A cooling fan must stand behind the vent of a removable rear cover, and must stay in place when that cover comes off. This bracket holds it on the deck.

Measure forward from the cover's inner face and up from the deck. The vent's centre is 110 mm up. The fan is 80 × 80 × 25 mm with a 76 mm air passage, and its four 4.3 mm holes form a 71.5 mm square. It weighs 74 g. The deck has two M4 threads 40.5 mm forward, 32 mm to either side of the vent's centre line.

Everything is fitted from the front, before the cover goes on. It's dry inside, at 15 to 30 °C in the room. Make 200 a year.

With 74 g to carry, a single angle of 1.5 mm steel is enough: laser cut, bent once and zinc plated. It is 88 mm wide, with a leg 154 mm high and a 46 mm foot.

The fan sits on the front of the leg, over a 76 mm hole that matches its air passage. Nobody can hold a nut behind the leg once it stands near the cover, so the four fan holes are 5.4 mm, for pressed-in M4 clinch nuts. The leg's back stands 4.5 mm from the cover. The nuts are 2 mm high and leave 2.5 mm for the screws' ends.

The foot's two 4.5 mm holes lie 9.5 mm in front of the fan, so a key goes straight down to the screws with the fan already mounted.

The part in FreeCAD (millimetres):

```python
"""Fan bracket. x runs forward from the cover's outer face, 1.5 behind its inner one; z runs up from the deck; the vent's centre line lies at y = 98."""

import FreeCAD as App
import Part
from FreeCAD import Vector
import math

UP = Vector(0, 0, 1)
FRONT = Vector(1, 0, 0)
RIGHT = Vector(0, 1, 0)
CLEAR = {2: 2.4, 2.5: 2.9, 3: 3.4, 4: 4.5, 5: 5.5}
CLINCH_HOLE = 5.4


def grid(xs, ys, zs):
    return [Vector(x, y, z) for x in xs for y in ys for z in zs]


def both(size, middle=0):
    return middle - size, middle + size


SHEET = 1.5
REAR_VENT = (98, 110)
FAN_X = 7.5
FAN_PITCH = 71.5
FAN_SCREWS = grid([FAN_X], both(FAN_PITCH / 2, REAR_VENT[0]), both(FAN_PITCH / 2, REAR_VENT[1]))
FAN_FEET = grid([42], both(32, REAR_VENT[0]), [SHEET])


def holes(points, d, depth, face=UP):
    """Holes sunk from points on a face that looks the given way."""
    return [Part.makeCylinder(d / 2, depth, p, face * -1) for p in points]


def folded(back, top, end, span, t=SHEET):
    """Sheet that stands at x = back and runs out along z = 0, bent to an inner radius of t."""
    y = span[0]
    x, z = back + 2 * t, 2 * t  # centre of the bend
    inner, outer = t * math.sqrt(0.5), 2 * t * math.sqrt(0.5)
    a = Vector(back, y, top)
    b = Vector(back, y, z)
    c = Vector(x, y, 0)
    d = Vector(end, y, 0)
    e = Vector(end, y, t)
    f = Vector(x, y, t)
    g = Vector(back + t, y, z)
    h = Vector(back + t, y, top)
    profile = Part.Wire([
        Part.makeLine(a, b),
        Part.Arc(b, Vector(x - outer, y, z - outer), c).toShape(),
        Part.makeLine(c, d),
        Part.makeLine(d, e),
        Part.makeLine(e, f),
        Part.Arc(f, Vector(x - inner, y, z - inner), g).toShape(),
        Part.makeLine(g, h),
        Part.makeLine(h, a),
    ])
    return Part.Face(profile).extrude(RIGHT * (span[1] - span[0]))


y, z = REAR_VENT
bracket = folded(FAN_X - SHEET, z + 44, 52, both(44, y))
bracket = bracket.cut(
    holes([Vector(FAN_X, y, z)], 76, SHEET, FRONT)
    + holes(FAN_SCREWS, CLINCH_HOLE, SHEET, FRONT)
    + holes(FAN_FEET, CLEAR[4], SHEET)
)

result = bracket
Part.show(result)
```
